- Bearing for a lock's swinging-arm shaft, one in each housing wall.
- Distances are from the housing's mid-plane. The 3 mm steel wall lies from 19 to 22 mm and has a 21 mm hole.
- The shaft's journal is 16.85 mm. Its 22 mm shoulder is at 13.3 mm and should run against this part.
- Outside, an arm plate turns with the shaft; its inner face is at 23 mm.
- Worst radial load 2.5 kN, with the mechanism jammed; slow swings of 45 degrees.
- Rain and dust, greased now and then.
- 6,000 a year.

On the bare 3 mm wall the journal would press with 2,500 / (17 x 3) = 49 MPa, steel on steel. A bush with a thick collar inside the housing makes the bearing much longer than the wall. The bore is 17 mm and about 8.6 mm long, so the pressure falls to 17 MPa.

The collar is 26 mm across and 5.5 mm thick. Its face stands at 13.5 mm, 0.2 mm from the shaft's shoulder, and so locates the shaft endways. The seat is 21.05 mm and is pressed into the wall from inside, where shaft thrust can only push the collar home. It ends 0.6 mm outside the wall and leaves 0.4 mm to the arm plate, which therefore never rubs on the housing.

Phosphor bronze runs on a steel shaft with little grease and does not rust. It is turned from bar and needs no coating. Chamfers lead in the seat and the journal.

CAD program (CadQuery, mm):

```python
"""Shaft bush; z runs outward from the wall's inner face, 19 mm from the housing's mid-plane."""

import cadquery as cq

LOOSE = 0.4
EDGE = 0.5
PRESS = 0.05
FACE = 22
WALL = 3
INSIDE = FACE - WALL
ARM_Z = 23
JOURNAL_D = 17
BUSH_D, COLLAR_D, COLLAR_T = 21, 26, 5.5
BUSH_END = ARM_Z - LOOSE - INSIDE

bore, seat = JOURNAL_D / 2, (BUSH_D + PRESS) / 2

# (radius, z) corners, turned about z
result = (
    cq.Workplane("XZ")
    .polyline([
        (bore, EDGE - COLLAR_T),
        (bore + EDGE, -COLLAR_T),
        (COLLAR_D / 2, -COLLAR_T),
        (COLLAR_D / 2, 0),
        (seat, 0),
        (seat, BUSH_END - EDGE),
        (seat - EDGE / 2, BUSH_END),
        (bore, BUSH_END),
    ])
    .close()
    .revolve(360, (0, 0, 0), (0, 1, 0))
)
```
